- Joins a syringe's plunger to a pin, so that the plunger can push and pull a toy arm's link. Two work as a facing pair, one on each side of a plunger rib; a kit has two such joints.
- Plunger end: thumb disc 18.5 mm across and 2 mm thick. Behind it are crossed ribs 1.2 mm thick and 9 mm wide.
- Datum: the disc's outer face, on the plunger's axis.
- Pin: 4.5 mm across, 13 mm beyond the datum, square to the axis. The link swings on it.
- With the plunger right in, the syringe's flange lies 14 mm behind the datum.
- Load on a pair: 42 N pushing and 15 N pulling.
- Goes on by hand after the syringe is filled, so it may get wet. No glue or screws.
- 120,000 a year.

The plunger can't be altered, so the pair has to close round its disc from both sides. Each half is a 3 mm MDF profile, cut by laser.

A slot 18.5 x 1.9 mm grips the disc. Pushing bears on its outer edge, straight toward the pin. Pulling bears on the lips behind the disc, which are 6.5 mm deep. A 2.2 mm slit between them lets the crossing rib through. The heel ends 8.5 mm behind the datum, 5.5 mm short of the flange.

Lugs stand 3.5 mm out on each side, level with the slot. Silicone bands go round both halves there, in necks 10 mm long, and bind them on the plunger without tools. The lugs also strengthen the thinnest place: the board beside the slot would be 2.75 mm wide without them, and is 6.25 mm.

The pin's hole is 4.9 mm, which turns freely, in a round end of 10.5 mm radius.

CAD program (build123d, mm):

```python
"""Clevis."""

from math import cos, radians, sin
from build123d import *

T = 3  # printed MDF
GRIP = 0.1  # the slot is this much narrower than the thumb disc is thick
PROUD = T + 1.5  # a tab that stands out of its slot
BAND = 1.8
BAND_NECK = 0.5
BAND_TAB, BAND_HEAD = 12, 3.5
PIN_HOLE = 4.9
THUMB_D, THUMB_T = 18.5, 2
CLEVIS_HALF, CLEVIS_PIN, CLEVIS_R = 12, 13, 10.5
HEEL, LOCK_LUG, LOCK_AT, CLEVIS_SHOULDER, RIB_SLIT = 8.5, 11, -1, 6.5, 2.2


def outline(corners, mode=Mode.ADD):
    """A closed outline; a corner's third number is its radius."""
    face = Face(Wire.make_polygon([corner[:2] for corner in corners]))
    for x, y, *radius in corners:
        if radius:
            face = face.fillet_2d(radius[0], [face.vertices().sort_by_distance((x, y, 0))[0]])
    add(face, mode=mode)


def both_halves(corners):
    """The corners of one half, and their images across the y axis."""
    return corners + [(-x, *rest) for x, *rest in reversed(corners) if x]


def block(x0, x1, y0, y1, radius=0, mode=Mode.ADD):
    with Locations(((x0 + x1) / 2, (y0 + y1) / 2)):
        if radius:
            RectangleRounded(abs(x1 - x0), abs(y1 - y0), radius, mode=mode)
        else:
            Rectangle(abs(x1 - x0), abs(y1 - y0), mode=mode)


def tabs(places, length, reach=PROUD, turn=0):
    """Tabs on an edge; their round corners lead them in."""
    with Locations(*places):
        RectangleRounded(length, 2 * reach, min(1.5, reach / 4), rotation=turn)


def banded_tab(x, y, turn=0, length=BAND_TAB, board=T):
    """A tab toward +y, or turned from there, with a neck for a band just beyond the board that it passes through."""
    with Locations(Location((x, y, 0), turn)):
        tabs([(0, 0)], length, board + BAND_HEAD)
        holes([(side * (length / 2 - BAND_NECK + BAND / 2), board + BAND / 2) for side in (-1, 1)], BAND)


def holes(places, diameter=PIN_HOLE):
    with Locations(*places):
        Circle(diameter / 2, mode=Mode.SUBTRACT)


def thumb_seat(half):
    """A T-slot for the thumb disc and one rib of a plunger, and the lugs for two bands that bind both layers on it."""
    for side in (-1, 1):
        banded_tab(side * half, LOCK_AT, -side * 90, LOCK_LUG, 0)
    block(-THUMB_D / 2, THUMB_D / 2, -THUMB_T + GRIP / 2, -GRIP / 2, mode=Mode.SUBTRACT)
    block(-RIB_SLIT / 2, RIB_SLIT / 2, -HEEL, -THUMB_T / 2, mode=Mode.SUBTRACT)


with BuildPart() as clevis:
    with BuildSketch():
        outline(both_halves([(CLEVIS_HALF, -HEEL), (CLEVIS_HALF, CLEVIS_SHOULDER), (CLEVIS_R * cos(radians(15)), CLEVIS_PIN + CLEVIS_R * sin(radians(15)))]))
        with Locations((0, CLEVIS_PIN)):
            Circle(CLEVIS_R)
        thumb_seat(CLEVIS_HALF)
        holes([(0, CLEVIS_PIN)])
    extrude(amount=T)

result = clevis.part
```
